- Lid over the wiring opening in the top of a robot's arm. The harness conduit and the customer's sockets end on it.
- Datum: centre of the opening; x toward the tool.
- Arm: opening 88 x 76; M3 threads at x ±50.5, y ±37.5; flat top to y ±42.5.
- Conduit fitting M25 at (-24.5, 0), 45 across. The conduit sways as the elbow turns.
- An M4 screw and nut at (-8.5, -27.7) hold a tab that locks the fitting.
- 25-way D-sub socket, lying across the arm, at x 13: opening 44.3 x 13, jack posts 47 apart. Their 6.5 mm threads also pass a 1 mm flange and a 2.4 mm nut.
- Three M12 air fittings at x 36, y 0 and ±20.
- Room lengthwise: x -72 to 62, between two covers.
- Dry indoor air. Number needed: 1,200 a year.

One flat sheet can close the opening and take every fitting from above, with its nut below. All of it can then be fitted on the bench before the plate goes onto the arm.

The plate is 112 x 85 mm. It overlaps the opening by 12 mm at each end, where the screws are, and by 4.5 mm at the sides, which uses the full flat of the arm.

The conduit pulls at it with every elbow move, so I choose steel, DC01, 2.28 mm thick; the jack posts would allow 3.1 mm. It is laser cut and zinc plated.

The threaded fittings get holes 0.5 mm over their threads. The jack-post holes are drilled in a jig: beside the D-sub opening they leave a web of only about 0.9 mm.

The part in CadQuery (millimetres):

```python
"""Connector plate. The origin lies on the elbow's axis, 118 mm behind the centre of the opening (x = 118 here is the brief's x = 0); the underside is at z = 0."""

import math
import cadquery as cq

CLEAR = {3: 3.4, 4: 4.5}
PLATE_T = 2.28
ARM_PLATE = dict(x=118, length=112, width=85, corner=5, pitch=(101, 75),
                 conduit_x=93.5, dsub_x=131, air_x=154, air_y=(-20, 0, 20), tab_angle=-60)
TAB = dict(r=25, screw=7)
CONDUIT_THREAD = 25
AIR_THREAD = 12
DSUB = dict(cutout=(44.3, 13), flank=10, corner=2, pitch=47, hole=3.1)  # 25-way shell, IEC 60807-3, mounted from the front


def polar(r, angle):
    return r * math.cos(math.radians(angle)), r * math.sin(math.radians(angle))


def grid(dx, dy, x=0):
    return [(x + i * dx / 2, j * dy / 2) for i in (-1, 1) for j in (-1, 1)]


def d_shape(length, width):
    """A D-sub's outline, long side along y."""
    return (
        cq.Sketch()
        .trapezoid(length, width, 90 - DSUB["flank"], angle=90)
        .vertices()
        .fillet(DSUB["corner"])
        .reset()
    )


p = ARM_PLATE
tab_x, tab_y = polar(TAB["r"] + TAB["screw"], p["tab_angle"])

plate = (
    cq.Workplane("XY", origin=(p["x"], 0, 0))
    .rect(p["length"], p["width"])
    .extrude(PLATE_T)
    .edges("|Z")
    .fillet(p["corner"])
    .faces(">Z")
    .workplane(origin=(0, 0, 0))
    .pushPoints(grid(*p["pitch"], p["x"]))
    .hole(CLEAR[3])
    .pushPoints([(p["conduit_x"], 0)])
    .hole(CONDUIT_THREAD + 0.5)
    .pushPoints([(p["air_x"], y) for y in p["air_y"]])
    .hole(AIR_THREAD + 0.5)
    # jack posts
    .pushPoints([(p["dsub_x"], s * DSUB["pitch"] / 2) for s in (-1, 1)])
    .hole(DSUB["hole"])
    # tab screw
    .pushPoints([(p["conduit_x"] + tab_x, tab_y)])
    .hole(CLEAR[4])
)

dsub_opening = (
    cq.Workplane("XY", origin=(p["dsub_x"], 0, 0))
    .placeSketch(d_shape(*DSUB["cutout"]))
    .extrude(PLATE_T)
)

result = plate.cut(dsub_opening)
```
